- Job: to jam an adjusting screw so that a hand mill keeps its grinding gap while it shakes.
- Runs on an M8 × 1.25 screw and tightens against a flat boss, 20 mm in diameter, on the mill's yoke. That face is the datum.
- The screw's own flat head, 25 mm wide, comes as close as 19 mm to the datum. The nut must still be able to back off one turn.
- The grain pushes the screw outward with 500 N; the nut's grip must exceed that.
- Tightened and slackened by fingers alone, about 2 N m, many times a day.
- Damp kitchens; may be dropped on stone floors.
- 5,000 a year, from an iron foundry.

Finger torque has to become more than 500 N of grip. On an M8 thread, 2 N m gives about 2 / (0.2 × 0.008) = 1.25 kN, provided the fingers can apply it. Two wings reach 24.5 mm from the axis; pushing near their middles, 33 mm apart, takes 60 N on each.

The wings rise to 16.5 mm above the seat. One turn off the seat that becomes 17.75 mm, still short of the screw's head at 19 mm.

Ductile iron suits thin wings that get dropped. The nut is sand cast with both wings in the parting plane, so it needs no core. They are 4.5 mm thick, with draft and rounded edges. The hub is 20 mm in diameter, to match the boss, and 9.5 mm high. Seat, hole and thread are cut in one set-up, which keeps the seat square to the thread. Tin protects the outside.

The model, in CadQuery:

```python
"""Lock nut."""

import cadquery as cq

DRAFT = 1.5
ADJUSTER = 8
LOCK_D = 20
LOCK_H = 9.5
WING_D, WING_R, WING_UP, WING_T = 16, 16.5, 8.5, 4.5


def drafted_wing():
    """A plate that narrows both ways from the parting at y = 0, with rounded edges."""
    r, low, high = WING_D / 2, WING_UP - WING_D / 2, WING_UP + WING_D / 2
    left, right = WING_R - r, WING_R + r
    corner, root = r - 0.2, 1.5
    half = (
        cq.Workplane("XZ")
        .moveTo(left + root, low)
        .lineTo(right - corner, low)
        .tangentArcPoint((right, low + corner), relative=False)
        .lineTo(right, high - corner)
        .tangentArcPoint((right - corner, high), relative=False)
        .lineTo(left + corner, high)
        .tangentArcPoint((left, high - corner), relative=False)
        .lineTo(left, low + root)
        .tangentArcPoint((left + root, low), relative=False)
        .close()
        .extrude(WING_T / 2, taper=DRAFT)
        .faces("<Y")
        .edges()
        .fillet(1.2)
    )
    return half.mirror("XZ", union=True)


def lock_nut():
    body = (
        cq.Workplane("XZ")
        .polyline([(0, 0), (LOCK_D / 2, 0), (LOCK_D / 2, LOCK_H - 0.3), (0, LOCK_H)])
        .close()
        .revolve(360, (0, 0, 0), (0, 1, 0))
        .edges("%CIRCLE")
        .edges(">Z")
        .fillet(1.5)
        .faces("<Z")
        .workplane(origin=(0, 0, 0))
        .hole(ADJUSTER)
    )
    wing = drafted_wing()
    return body.union(wing).union(wing.rotate((0, 0, 0), (0, 0, 1), 180))


result = lock_nut()
```
